- Four a year: this panel closes the front end of a robot's chassis and carries its radio and scanner connections.
- Positions in mm, seen from outside: x from the middle, z above the floor.
- Opening: floor plate's underside at 190, deck at 335; the wheel modules bulge forward beyond x ±146, with a 10 mm fillet at the foot that starts at x ±141.9.
- Modules: flat against the panel's back from x ±105 outward, with M5 threads at x ±111, z 204 and 325.
- Router, 280 g, 120 wide and 20 high, centred at (0, 305): M4 threads at x ±45, its leads passing behind its middle.
- Two antennas with M8 stems at (±95, 316).
- Two M12 sockets at (−38, 238) and (0, 238).
- Three patch leads through a 14 mm grommet at (−14, 324).
- Four 30 mm ports at (±120, 236) and (±120, 292), each with three M3 cover screws, 4 mm long, on a 44 mm circle; the covers are 54 mm across and 1.5 mm thick.
- Indoors; visible.

This is a flat plate with many holes and almost no load. Laser cutting places all the holes in one go; tumbling then breaks the edges before powder coating. The twelve holes for the cover screws are cut at 2.5 mm and tapped M3 after coating.

The plate is 282 x 144.5 mm. That leaves 0.9 mm to the fillets of the module bulges on each side and 0.5 mm under the deck, so it comes off without touching either.

I choose 3 mm 5052. The sheet itself then holds the cover screws by five turns of M3 thread, 2.5 mm, with no nuts behind it.

Four 5.5 mm holes take the panel's own screws. The socket and antenna holes are 0.3 mm over their threads. The grommet's hole starts 2 mm above the router, so the patch leads go straight in over it.

I depart from the brief on the places of the four ports. At x ±120 they would span x 105 to 135, with the modules' metal right behind all of it, and nothing could pass. So they sit further inward with their cover screws, at (±80, 218) and (±80, 273), 10 mm clear of the modules' flat faces. The covers end 1 mm above the panel's foot, lie 1 mm apart, and stay at least 2 mm from the router, the sockets and the heads of the panel's own screws. On the left, a wheel's drive motor crosses the top 4 mm of the upper port, 11 mm behind the panel; the 26 mm below it stay clear of the motor.

The model, in build123d:

```python
"""Front panel."""

from build123d import *

X = Vector(1, 0, 0)
Z = Vector(0, 0, 1)
DOWN = (Align.CENTER, Align.CENTER, Align.MAX)
CLEARANCE = {2: 2.4, 3: 3.4, 4: 4.5, 5: 5.5, 6: 6.6, 8: 9}
STEER_Y = 190
HOUSING_Z = 196
DECK_Z = 335
CORNER = 44
PANEL_SCREW_AT, END_SCREW_Z, SIDE_SCREW_X, SIDE_SCREW_Z = -79, (204, 325), 132, (218, 314)
FLOOR_T = 6
PANEL_T = 3
FLOOR_Z = HOUSING_Z - FLOOR_T
COVER_PCD = 44
COVER_PORT = 30
COVERS = [(side * 80, z) for side in (-1, 1) for z in (218, 273)]  # between the wheel modules, whose flat faces start at x 105
ANTENNA_Y = 95
ANTENNA_Z = 316
ROUTER_AT = (0, 305)
SCANNER_PLUGS = [(38, 238), (0, 238)]
PATCH_HOLE = (-14, 324)
PATCH_D = 14


def at(origin, way=Z, across=None):
    return Location(Plane(origin=origin, z_dir=way, x_dir=across))


def circle_of(pcd, z, way=Z, start=0, count=6):
    return [Rot(0, 0, start + 360 * k / count) * at((pcd / 2, 0, z), way, X) for k in range(count)]


def spots(points, z, way=Z):
    return [at((x, y, z), way, X) for x, y in points]


def holes(places, d, depth):
    """Holes that go down from each place. Tapped holes are drawn at their major diameter."""
    with Locations(*places):
        Cylinder(d / 2, depth, align=DOWN, mode=Mode.SUBTRACT)


SIDE_PANEL_SCREWS, END_PANEL_SCREWS = (spots([(side * x, z) for side in (-1, 1) for z in levels], PANEL_T) for x, levels in ((SIDE_SCREW_X, SIDE_SCREW_Z), (STEER_Y + PANEL_SCREW_AT, END_SCREW_Z)))
COVER_PLACES = [Pos(x, z, PANEL_T) * Rot(0, 0, 180 * (x > 0)) for x, z in COVERS]


def cover_screws(z):
    return circle_of(COVER_PCD, z, count=3)


def chassis_panel(half, openings):
    """Drawn flat, seen from outside: y is the height above the floor."""
    with BuildPart() as panel:
        with BuildSketch():
            with Locations((0, FLOOR_Z)):
                RectangleRounded(2 * (half - CORNER - 5), DECK_Z - 0.5 - FLOOR_Z, 2, align=(Align.CENTER, Align.MIN))
            for x, z, d in openings:
                with Locations((x, z)):
                    Circle(d / 2, mode=Mode.SUBTRACT)
        extrude(amount=PANEL_T)
    return panel.part


ROUTER_SCREWS = [(ROUTER_AT[0] + side * 45, ROUTER_AT[1]) for side in (-1, 1)]
openings = [*((-y, z, 12.3) for y, z in SCANNER_PLUGS), *((x, ANTENNA_Z, 8.3) for x in (-ANTENNA_Y, ANTENNA_Y)), *((x, z, CLEARANCE[4]) for x, z in ROUTER_SCREWS), (*ROUTER_AT, 14), (*PATCH_HOLE, PATCH_D)]

with BuildPart() as panel:
    add(chassis_panel(STEER_Y, [*openings, *((x, z, COVER_PORT) for x, z in COVERS)]))
    holes(END_PANEL_SCREWS, CLEARANCE[5], PANEL_T)
    holes([place * screw for place in COVER_PLACES for screw in cover_screws(0)], 3, PANEL_T)

result = panel.part
```
